This wall closes one side of the sealed electrics box at the foot of a stainless food machine, which is hosed down daily. Take the middle of its removable cover as datum: the box's floor and lid lie 120.5 mm below and above it, the front post 369 mm ahead and the rear post 306 mm behind. The cover measures 548 x 222 mm and is held by five M5 threaded bushes, 8 mm in body, 98 mm below the datum at 128 mm pitch, and by two M6 bushes, 9 mm in body, 12 mm above it, 232 mm ahead and 226 mm behind. Its upper edge is hooked behind a strip welded under the lid, which holds it to its seal there. A loaded equipment tray, 410 mm long and 115 mm high, must pass in sideways behind the cover. We need 400 a year.

The wall joins a stainless frame and gets wet every day, so it is 304 sheet. At 3 mm it takes the welds of floor, lid, posts and bushes. It needs no fold: the laser cuts the 675 x 241 mm outline, the opening and all seven bush holes in one setting, which keeps the holes true to the cover.

The opening is 420 x 168 mm. That leaves 10 mm in all along the 410 mm tray and 53 mm over its height, which gives room for the hands. Its corners have a 10 mm radius. Below it a 36.5 mm land remains. The M5 row sits there with 10 mm of metal between each hole and the opening, which gives the cover's seal an unbroken path. The M6 holes lie outside the opening's ends, in the wide lands toward the posts.

CAD program (build123d, mm):

```python
"""Enclosure side."""

from functools import cache
from build123d import *

DEPTH = 760
FRAME_LOW = 140
TUBE = 50
BASE_TOP = FRAME_LOW + TUBE
ANGLE_WALL = 5
REAR_POST = 80
REAR_POST_Y = DEPTH - REAR_POST
THIN, SHEET = 2, 3
BUSH = {4: (7, 10), 5: (8, 11), 6: (9, 13)}
FLOOR_TOP, LID_TOP = BASE_TOP + THIN, 435
WALL_H = LID_TOP - THIN - FLOOR_TOP
SIDE_Y0 = ANGLE_WALL
COVER_Y = 374
COVER_OPENING = (420, 168)
COVER_SCREWS = [(128 * i, -98) for i in range(-2, 3)]
COVER_WINGS = ((-232, 12), (226, 12))
DOWN = (Align.CENTER, Align.CENTER, Align.MAX)
CUT = Mode.SUBTRACT


def holes(points, d, depth, plane=Plane.XY):
    """Holes that go down from a plane."""
    with Locations(plane), Locations(*points):
        Cylinder(d / 2, depth, align=DOWN, mode=CUT)


def slab(size, t, r=0, at=(0, 0), plane=Plane.XY, mode=Mode.ADD):
    """A rectangle with round corners, extruded t from a plane."""
    with BuildSketch(plane) as sketch, Locations(at):
        RectangleRounded(*size, r) if r else Rectangle(*size)
    extrude(sketch.sketch, t, mode=mode)


def pierce(t, *sets):
    """Through holes in a flat sheet: pairs of places and diameter."""
    for points, d in sets:
        holes(points, d, t, Plane.XY.offset(t))


@cache
def make_enclosure_side():
    with BuildPart() as wall:
        slab((REAR_POST_Y - SIDE_Y0, WALL_H), SHEET, at=((REAR_POST_Y + SIDE_Y0) / 2 - COVER_Y, 0))
        slab(COVER_OPENING, SHEET, 10, mode=CUT)
        pierce(SHEET, (COVER_SCREWS, BUSH[5][0]), (COVER_WINGS, BUSH[6][0]))
    return wall.part


result = make_enclosure_side()
```
